An M12 × 1 ultrasonic sensor tells a panel cleaning robot where the row ends, and this part holds it to a flat plate. The sensor's axis runs parallel to the plate, normally 32 mm from it, and must be adjustable from 30 to 36 mm to suit different panel frames. It is held by two nuts, 18 mm across flats. The plate offers two M4 threads in line with the sensor's axis, 12 and 24 mm from the plane where the sensor is held. The robot works in dust and rain and jolts over panel joints. Each robot has four such sensors, so 1,200 brackets a year.

A sensor held by two nuts needs only a flat wall with a hole, so an angle with one bend does the job. I cut it from 2 mm stainless 304, which needs no paint where nuts would scrape it off, and bend it to a 30 mm foot and a 48 mm leg, 22 mm wide.

The leg has a slot 12.5 mm wide whose centres run from 30 to 36 mm above the plate, which is exactly the adjustment asked for. Almost 6 mm of metal stays beyond the slot's end and 4.7 mm on each side. The 18 mm nuts just fit within the 22 mm width.

Two 4.5 mm holes in the foot match the threads. The screws are driven before the sensor goes in, since its body can then lie over them. The blank is tumbled to break its edges and then passivated.

The model, in OpenSCAD:

```openscad
// Sensor bracket.

$fn = 96;
eps = 0.01;

CLEAR_4 = 4.5;  // clearance hole for M4 screws
SKIN = 2;
BEND_R = 2;
ANGLE_FOOT = 30;
ANGLE_LEG = 48;
ANGLE_L = 22;
ANGLE_SCREWS = [12, 24];
SENSOR_SLOT = [30, 36];
SENSOR_HOLE = 12.5;

// Points of an arc about c, from angle a to angle b.
function arc(c, r, a, b, n = $fn / 4) =
    [for (i = [0:n]) let (t = a + (b - a) * i / n) c + r * [cos(t), sin(t)]];

module angle() {
    bend = [SKIN + BEND_R, SKIN + BEND_R];
    polygon(concat(
        [[ANGLE_FOOT, 0], [ANGLE_FOOT, SKIN]],
        arc(bend, BEND_R, 270, 180),
        [[SKIN, ANGLE_LEG], [0, ANGLE_LEG]],
        arc(bend, BEND_R + SKIN, 180, 270)
    ));
}

module sensor_slot() {
    hull()
        for (y = SENSOR_SLOT)
            translate([y, 0])
                circle(d = SENSOR_HOLE);
}

difference() {
    linear_extrude(height = ANGLE_L, center = true)
        angle();

    for (x = ANGLE_SCREWS)
        translate([x, -eps, 0])
            rotate([-90, 0, 0])
                cylinder(d = CLEAR_4, h = SKIN + 2 * eps);

    translate([-eps, 0, 0])
        rotate([90, 0, 90])
            linear_extrude(height = SKIN + 2 * eps)
                sensor_slot();
}
```
